Where a 2.0 mm fibre cable leaves its connector, this part keeps a sideways pull of 19.4 N from kinking it. Behind the connector's rear face there is a 3.7 mm post to 0.7, a metal sleeve of 4.4 to 5.1, a shrunk tube of 3.2 to 7.5 that drops to 2.6 over the jacket and ends at 11.5, then bare cable, which must be free by 32. A release tab slides above, its underside 3.5 from the axis at the face, 3.0 at 6 and 1.85 at 22.5. Technicians pull the part back by hand to open the connector, then push it home again; 400,000 a year, −10 to +60 °C.

Bending and snapping by hand both call for a soft material: moulded TPE. The outside tapers from 6.1 mm to 2.7 mm over 24.5 mm, so stiffness fades toward the cable and the boot stays under the tab: 1.5 mm radius where the tab is 1.85 above the axis.

The bore steps down with the metal sleeve and the shrunk tube, then narrows to the cable's 2.0 mm at the tip. In the mouth a ramped lip of 3.7 mm drops in front of the 4.4 mm metal sleeve, a catch of 0.35 mm a side that a hand can undo.

Eleven pairs of grooves, 0.45 mm wide and 0.3 deep, alternate between the sides and the top and bottom, so it bends in either plane while a continuous wall remains beneath. The mould splits along the axis around one core pin, and the soft lip strips off the pin's groove.

The model, in FreeCAD:

```python
"""Boot. The connector's rear face is at x = -32.5, the cable leaves toward -X, and the release tab is on the +Z side."""

import FreeCAD as App
import Part
from FreeCAD import Vector

POST_D = 3.7
BOOT_X = -32.5
CABLE_D = 2.0
CRIMP_X = -33.2
CRIMP_D = 4.4
CRIMP_STEP = -37.6
CRIMP_TAIL_D = 2.6
CRIMP_END = -40
SHRINK_WALL, SHRINK_END = 0.3, -44
BOOT_D, BOOT_TIP_D, BOOT_END = 6.1, 2.7, -57
GROOVE_X, GROOVE_PITCH, GROOVES, GROOVE_W, GROOVE_DEPTH = -41.6, 1.75, 6, 0.45, 0.3


def turned(points):
    """Revolves an outline of (x, diameter) about the X axis."""
    outline = [Vector(x, d / 2, 0) for x, d in points]
    face = Part.Face(Part.makePolygon(outline + [outline[0]]))
    return face.revolve(Vector(0, 0, 0), Vector(1, 0, 0), 360)


def boot_d(x):
    return BOOT_D + (BOOT_TIP_D - BOOT_D) * (x - BOOT_X) / (BOOT_END - BOOT_X)


room = 2 * SHRINK_WALL + 0.05

# The bore, with a ramped lip in its mouth that snaps over the crimp sleeve
boot = turned([(BOOT_X, BOOT_D), (BOOT_END, BOOT_TIP_D), (BOOT_END, CABLE_D), (SHRINK_END - 1, CABLE_D + 0.2), (SHRINK_END, CABLE_D + room),
               (CRIMP_END - 1, CABLE_D + room + 0.1), (CRIMP_END, CRIMP_TAIL_D + room), (CRIMP_STEP, CRIMP_TAIL_D + room + 0.05), (CRIMP_STEP, CRIMP_D),
               (CRIMP_X, CRIMP_D), (CRIMP_X + 0.15, POST_D), (CRIMP_X + 0.35, POST_D), (BOOT_X, CRIMP_D + 0.1)])

# Flex grooves: pairs in the sides take turns with pairs above and below
for k in range(2 * GROOVES - 1):
    x = GROOVE_X - k * GROOVE_PITCH / 2
    start = Vector(x - GROOVE_W / 2, 0, 0)
    ring = Part.makeCylinder(BOOT_D / 2, GROOVE_W, start, Vector(1, 0, 0)).cut(
        Part.makeCylinder(boot_d(x) / 2 - GROOVE_DEPTH, GROOVE_W, start, Vector(1, 0, 0))
    )
    width, height = 0.6 * boot_d(x), BOOT_D + 1
    band = Part.makeBox(2 * GROOVE_W, width, height, Vector(x - GROOVE_W, -width / 2, -height / 2))
    boot = boot.cut(ring.common(band) if k % 2 else ring.cut(band))

result = boot.removeSplitter()
Part.show(result)
```
